This is the lower half of a palm-sized quadcopter's body. It carries four folding arms and guides a battery pack. Datum: midway between the arm pivots, x toward the tail, heights from the ground.

- Pivots at x ±25.5, y ±19 mm. Arm eyes are 5.8 mm wide, with a 3.7 mm bore, from height 17.7 to 21.5.
- Arms open 60° off the long axis and fold 120° to lie along the waist. Stop them at both ends.
- The upper shell meets this part at height 19.4. Its lugs have their undersides at 21.7, and a conical socket in each, 0.4 mm deep, rests at 22.1.
- The pack, 21.2 mm wide, slides in from the tail between heights 9.9 and 19.2. Its front stops at x -13. Upside down, a hood 9.6 mm wide hangs below it and must be blocked. A fingernail must reach its rear lip at x 36.2.
- Two 0.6 mm leads from each arm enter the body and must clear the pack.
- Screws for the canopy pass up at (-31.3, ±8.4) and (24.2, ±4). A camera panel 9.4 mm wide fills the nose above height 10.7. Behind it, the camera's back at x -32.4 carries foam 10 mm wide and 1 mm thick, to be squeezed by 0.3 mm; its 6 mm flex runs back along the middle.
- A foot 19 mm from each pivot takes 5 N upward.
- 200,000 a year, with two mould side actions at most.

ABS, injection moulded with 1.1 mm walls, makes belly, lugs and guides in one piece. Each lower lug carries a 3.4 mm boss up to 21.7, and a cone 0.4 mm high on the boss centres the upper lug. That lug lands on the cone's flat top, at 22.1, so a screw can clamp the shells and leave the arm free. A wall stops the open arm and a post the folded one, and the leads pass between them.

Two rails leave 0.2 mm beside the pack and lead it to its end stops. A 1 mm roof from x 16 to 29 keeps the rear leads out of the tunnel, and one slide in the mould forms the space beneath it. Slots 1.1 mm wide grip each pair of 0.6 mm leads.

The fingernail notch in the belly is 8 mm wide. The 9.6 mm hood of a reversed pack can't enter it and stops at the belly's edge. Two 1.1 mm dowels pilot the upper shell.

CAD program (CadQuery, mm):

```python
"""Lower shell."""

import math
import cadquery as cq

PIVOT_X, PIVOT_Y = 25.5, 19
ARM_ANGLE = 60
CORNERS = {"front left": (-1, -1), "front right": (-1, 1), "rear left": (1, -1), "rear right": (1, 1)}
WALL, HULL, GAP = 1, 1.1, 0.1  # HULL: the walls of belly, nose and cartridge
DRAFT, LEAST_DRAFT = 1, 0.55
BEYOND = 40  # where a cut runs out of the body
BELLY = 8.7
SEAM = 19.4
LEDGE = 23.2
FLOOR = BELLY + HULL
NOSE = [(-38, 7, 2.5), (-31, 14.2, 4)]
SHOULDER = (-8.4, 14.8, 1.9)
WAIST_X = -5.2
TAIL = [(WAIST_X, 12.6, 0.8), (7.5, 12.9, 8), (14.5, 15.1, 8), (35.9, 12.8, 3), (37.5, 4, 20)]
BODY = [*NOSE, SHOULDER, *TAIL]
BELLY_LEAN = 0.35
BELLY_ROUND = 1.4
TUNNEL_HALF, END_STOP_Y = 10.8, 7.5
RAIL_T, RAIL_TOP, RAIL_RISE_X, RAIL_POCKET = 0.9, 12.3, 9, (12.5, 26)  # the rails are low in front and full height behind
ROOF_FRONT, ROOF_BACK = 16, 29  # the tunnel's roof, on which the rear motors' leads lie
NAIL_NOTCH_X, NAIL_NOTCH_HALF = 30.5, 4  # in the belly, ahead of the battery's lip; narrower than the hood, so it stops a cartridge that is upside down
DOWEL, DOWEL_D, DOWEL_H, RIB_T = (3, 11.5), 1.1, 1.8, 1.3  # two dowels pilot the upper shell
LEAD_SLOT, FRONT_SLOT, REAR_SLOT = 1.1, (-16.5, 12.85, 17.7), (18.5, 7.6)  # each slot grips a motor's two leads
BELLY_VENT_XS, BELLY_VENT = (-6, -1, 4, 9, 14), (12, 1.8)
CHIN_VENT_YS, CHIN_VENT_X, CHIN_VENT = (-5.4, -2.7, 0, 2.7, 5.4), -22.1, (7, 1.2)
COLUMN, COLUMN_D, COLUMN_WELL_D = (-31.3, 8.4), 5.7, 3.5
COLUMN_WEB = [(-1.9, -1.9), (1.9, 1.9), (-2, 5.8), (-5.8, 2)]
LUG = [(-10.5, 5.3, 0), (1.9, 5.1, 1.6), (4.6, 2.5, 2), (4.8, -1.5, 4), (3.7, -4, 1.6), (-5, -6.6, 0)]
LUG_BOTTOM = 16.5
LUG_GAP_LOW = 17.68
LUG_GAP_HIGH = 21.7
STOP_POST_X, PASSAGE_X = 20.3, 26.5
PIVOT_D = 3.4
SPIGOT_H = 0.4
SPIGOT_CONE = 30
PILOT_D = 1.35
CLEAR_D = 1.9
SEAT_Z = 22.9
SCREW_ROOM = 0.55
SHORT_SCREW = 5
TAIL_SCREW_AT = (24.2, 4)
ACCESS_D = 3.8
ARM_HALF = 2.9
PACK_FRONT = -13
PACK_SEAM = 14.6
TAPE = (3, 10, 1)
TAPE_SQUEEZE = 0.3
FLEX_NECK = 6
LENS_Z = 14.9
CAMERA_X = -35.4
CAMERA_T = 3
COVER_HALF = 4.7
COVER_LOW = 10.7
COVER_FLANGE = -36.5


def lean(height, degrees=DRAFT):
    return abs(height) * math.tan(math.radians(degrees))


def whole(half):
    """A right half outline and its mirror image."""
    return [*half, *((p[0], -p[1], *p[2:]) for p in reversed(half))]


def pair(x, y):
    return [(x, y), (x, -y)]


def oblong(x0, x1, y0, y1, r=0):
    return [(x0, y0, r), (x1, y0, r), (x1, y1, r), (x0, y1, r)]


def inset(points, by):
    """The outline with every side moved inward; its corners stay concentric."""
    corners = [cq.Vector(p[0], p[1]) for p in points]
    hand = math.copysign(1, sum(a.cross(b).z for a, b in zip(corners, corners[1:] + corners[:1])))
    moved = []
    for k, here in enumerate(corners):
        u, v = (here - corners[k - 1]).normalized(), (corners[(k + 1) % len(corners)] - here).normalized()
        to = here + cq.Vector(-u.y - v.y, u.x + v.x) * (hand * by / (1 + u.dot(v)))
        r = points[k][2] if len(points[k]) > 2 else 0
        moved.append((to.x, to.y, r and max(r - by * hand * math.copysign(1, u.cross(v).z), 0.15)))
    return moved


def plan(points, z=0, by=0, plane="XY"):
    """The wire of an outline with rounded corners at height z, moved inward by so much."""
    points = inset(points, by)
    corners = [cq.Vector(x, y) for x, y, _ in points]
    outline = cq.Workplane(plane).workplane(offset=z)
    for k, here in enumerate(corners):
        u, v = (corners[k - 1] - here).normalized(), (corners[(k + 1) % len(corners)] - here).normalized()
        r, half = points[k][2], u.getAngle(v) / 2
        start = here + u * (r / math.tan(half)) if r else here
        outline = outline.lineTo(start.x, start.y) if k else outline.moveTo(start.x, start.y)
        if r:
            middle = here + (u + v).normalized() * (r / math.sin(half) - r)
            outline = outline.threePointArc(middle, here + v * (r / math.tan(half)))
    return outline.close()


def prism(points, z0, z1, in0=0, in1=0, plane="XY"):
    """An outline raised from z0 to z1, moved inward by in0 at one end and in1 at the other."""
    if in0 == in1:
        return plan(points, z0, in0, plane).extrude(z1 - z0)
    ends = [plan(points, z0, in0, plane).val(), plan(points, z1, in1, plane).val()]
    return cq.Workplane(obj=cq.Solid.makeLoft(ends, True))


def across(profile, y0, y1):
    """A side profile of (x, z) points, drawn across from y0 to y1."""
    return prism(profile, -y0, -y1, plane="XZ")


def posts(places, d, z_wide, z_narrow, draft=DRAFT):
    """Round posts, or cored holes, of diameter d at z_narrow, which widen toward z_wide."""
    (z0, r0), (z1, r1) = sorted([(z_narrow, d / 2), (z_wide, d / 2 + lean(z_wide - z_narrow, draft))])
    post = cq.Solid.makeCone(r0, r1, z1 - z0) if draft else cq.Solid.makeCylinder(d / 2, z1 - z0)
    return cq.Workplane("XY", origin=(0, 0, z0)).pushPoints(places).eachpoint(lambda loc: post.moved(loc), True)


def on_arm(points, corner):
    """Points (along the arm, toward the waist, ...) from a corner's pivot, in the body's coordinates."""
    c, s = math.cos(math.radians(ARM_ANGLE)), math.sin(math.radians(ARM_ANGLE))
    return [(corner[0] * (PIVOT_X + a * c - b * s), corner[1] * (PIVOT_Y + a * s + b * c), *rest) for a, b, *rest in points]


PIVOTS = [(sx * PIVOT_X, sy * PIVOT_Y) for sx, sy in CORNERS.values()]


def fork_plan(corner, inner):
    """The room between two lugs: a wall stops the open arm, a post the folded one, and the leads pass in between."""
    play = ARM_HALF + 0.02
    post = PIVOT_Y - play
    rest = [(PASSAGE_X, inner), (STOP_POST_X, inner), (STOP_POST_X, post), (PIVOT_X - 11, post), (PIVOT_X - 11, PIVOT_Y + 8)]
    return on_arm([(8, -play), (-3, -play)], corner) + [(corner[0] * x, corner[1] * y) for x, y in rest]


def lower_body(by=0):
    """The belly's skin, or the room inside it."""
    body = prism(whole(BODY), BELLY + by, SEAM, BELLY_LEAN * (1 - by / (SEAM - BELLY)) + by, by)
    return body.faces("<Z").edges().fillet(BELLY_ROUND - by)


def shell_openings():
    """The four forks, and the notch for the camera cover."""
    openings = prism(oblong(-BEYOND, COVER_FLANGE + 0.3, -COVER_HALF - GAP, COVER_HALF + GAP), COVER_LOW - GAP, SEAM, 0, -lean(SEAM - COVER_LOW, LEAST_DRAFT))
    for corner in CORNERS.values():
        openings = openings.union(prism(fork_plan(corner, TUNNEL_HALF + RAIL_T + GAP), LUG_GAP_LOW, SEAM))
    return openings


TUNNEL = [(-TUNNEL_HALF, FLOOR), (TUNNEL_HALF, FLOOR), *((side * (TUNNEL_HALF + lean(SEAM - FLOOR, LEAST_DRAFT)), SEAM) for side in (1, -1))]


def tunnel_mouth(end=BEYOND):
    """The battery tunnel under and behind its roof; it widens toward the tail."""
    return prism(TUNNEL, ROOF_FRONT, end, 0, -lean(end - ROOF_FRONT, LEAST_DRAFT), plane="YZ")


def belly_openings():
    """Vents, the holes for the tail screws' driver, and the notch for the fingernail."""
    return (
        cq.Workplane("XY", origin=(0, 0, BELLY))
        .pushPoints([(x, 0) for x in BELLY_VENT_XS])
        .slot2D(*BELLY_VENT, 90)
        .pushPoints([(CHIN_VENT_X, y) for y in CHIN_VENT_YS])
        .slot2D(*CHIN_VENT)
        .pushPoints(pair(*TAIL_SCREW_AT))
        .circle(ACCESS_D / 2)
        .extrude(HULL)
        .union(prism(oblong(NAIL_NOTCH_X, BEYOND + 3, -NAIL_NOTCH_HALF, NAIL_NOTCH_HALF, 3), BELLY, FLOOR))
    )


def rib(x0, x1, y0, y1, top):
    """A drafted rib that stands on the belly."""
    return prism(oblong(x0, x1, y0, y1), BELLY, top, 0, lean(top - BELLY, LEAST_DRAFT))


def make_ribs():
    """Everything that stands on the belly inside the skin."""
    rail, (slot_x, slot_y, slot_z) = TUNNEL_HALF + RAIL_T, FRONT_SLOT
    ribs = cq.Workplane()
    for side in (1, -1):
        # an unbroken rail guides the battery from the mouth to its end stop
        inner = side * (TUNNEL_HALF - 0.5)
        ribs = ribs.union(rib(PACK_FRONT - 0.5, RAIL_RISE_X + 1, inner, side * (rail + GAP), RAIL_TOP))
        ribs = ribs.union(rib(RAIL_RISE_X + 1, BEYOND, inner, side * (rail + lean(SEAM - BELLY, LEAST_DRAFT)), SEAM))
        for x0, x1 in ((RAIL_RISE_X, RAIL_POCKET[0]), (RAIL_POCKET[1], BEYOND), (DOWEL[0] - RIB_T / 2 - GAP, DOWEL[0] + RIB_T / 2 + GAP)):
            ribs = ribs.union(rib(x0, x1, inner, side * BEYOND, SEAM))
    ribs = ribs.cut(prism(TUNNEL, PACK_FRONT - 1, ROOF_FRONT, plane="YZ"))
    for side in (1, -1):
        ribs = ribs.union(prism(oblong(PACK_FRONT - HULL - 0.1, PACK_FRONT, side * END_STOP_Y, side * BEYOND), BELLY, PACK_SEAM, -0.01, lean(PACK_SEAM - BELLY, LEAST_DRAFT)))
        # the front motor's leads are pressed in between a post and the wall
        post = slot_y - LEAD_SLOT / 2
        ribs = ribs.union(rib(slot_x - RIB_T / 2, slot_x + RIB_T / 2, side * (post - HULL), side * BEYOND, slot_z))
        ribs = ribs.union(prism(oblong(slot_x - WALL / 2, slot_x + WALL / 2, side * (post - RAIL_T), side * post), slot_z, SEAM - GAP))
        # a web ties each screw column to the wall
        ribs = ribs.union(prism([(COLUMN[0] + x, side * (COLUMN[1] + y)) for x, y in COLUMN_WEB], BELLY, SEAM, 0.3, 0.3 + lean(SEAM - BELLY)))
        # two ribs behind the camera squeeze its foam, which comes down their ramps; the flex passes between them
        face = CAMERA_X + CAMERA_T + TAPE[2] - TAPE_SQUEEZE
        ribs = ribs.union(rib(face - 0.05, face + RIB_T, side * (FLEX_NECK / 2 + GAP), side * (COLUMN[1] - 1), SEAM - 1))
        ribs = ribs.cut(across([(face - 0.2, LENS_Z + 1), (face + 0.5, SEAM - 1), (face - 0.2, SEAM - 1)], side * FLEX_NECK / 2, side * (COLUMN[1] - 1)))
    ribs = ribs.union(posts(pair(*COLUMN), COLUMN_D, BELLY, SEAM, 0.6))
    return ribs.intersect(lower_body(HULL / 2))


def make_lower_shell():
    rail = TUNNEL_HALF + RAIL_T
    shell = lower_body()
    for corner in CORNERS.values():
        lug = prism(on_arm(LUG, corner), LUG_BOTTOM, SEAM, lean(SEAM - LUG_BOTTOM, 3), 0)
        shell = shell.union(lug.faces("<Z").edges().fillet(0.5))
    shell = shell.cut(lower_body(HULL)).union(make_ribs()).cut(shell_openings())
    # the roof keeps the rear motors' leads out of the tunnel; two posts on each side grip them
    shell = shell.union(prism(oblong(ROOF_FRONT, ROOF_BACK, -rail, rail), SEAM, SEAM + WALL))
    for x, y in pair(*REAR_SLOT):
        for way in (1, -1):
            shell = shell.union(prism(oblong(x + way * LEAD_SLOT / 2, x + way * (LEAD_SLOT / 2 + WALL), y - 0.7, y + 0.7, 0.3), SEAM + WALL, LEDGE - WALL - 2 * GAP))
    shell = shell.cut(posts(pair(*TAIL_SCREW_AT), ACCESS_D, SEAM + WALL, SEAM, 0))
    shell = shell.cut(tunnel_mouth())
    # pivot bosses: the screw draws the upper lug onto them, so the arm stays free
    shell = shell.union(posts(PIVOTS, PIVOT_D, LUG_GAP_LOW, LUG_GAP_HIGH, 0.6))
    shell = shell.union(posts(PIVOTS, PIVOT_D - 2 * lean(SPIGOT_H, SPIGOT_CONE), LUG_GAP_HIGH, LUG_GAP_HIGH + SPIGOT_H, SPIGOT_CONE))
    shell = shell.cut(posts(PIVOTS, PILOT_D, LUG_GAP_HIGH + SPIGOT_H, SEAT_Z - SHORT_SCREW - SCREW_ROOM, 0.5))
    shell = shell.union(posts(pair(*DOWEL), DOWEL_D, SEAM, SEAM + DOWEL_H - 0.5, 0))
    shell = shell.union(posts(pair(*DOWEL), DOWEL_D - 2 * lean(0.5, 25), SEAM + DOWEL_H - 0.5, SEAM + DOWEL_H, 25))
    shell = shell.cut(posts(pair(*COLUMN), COLUMN_WELL_D, BELLY, SEAM - WALL, 0.6))
    shell = shell.cut(posts(pair(*COLUMN), CLEAR_D, SEAM, SEAM - WALL, 0))
    return shell.cut(belly_openings())


result = make_lower_shell()
```
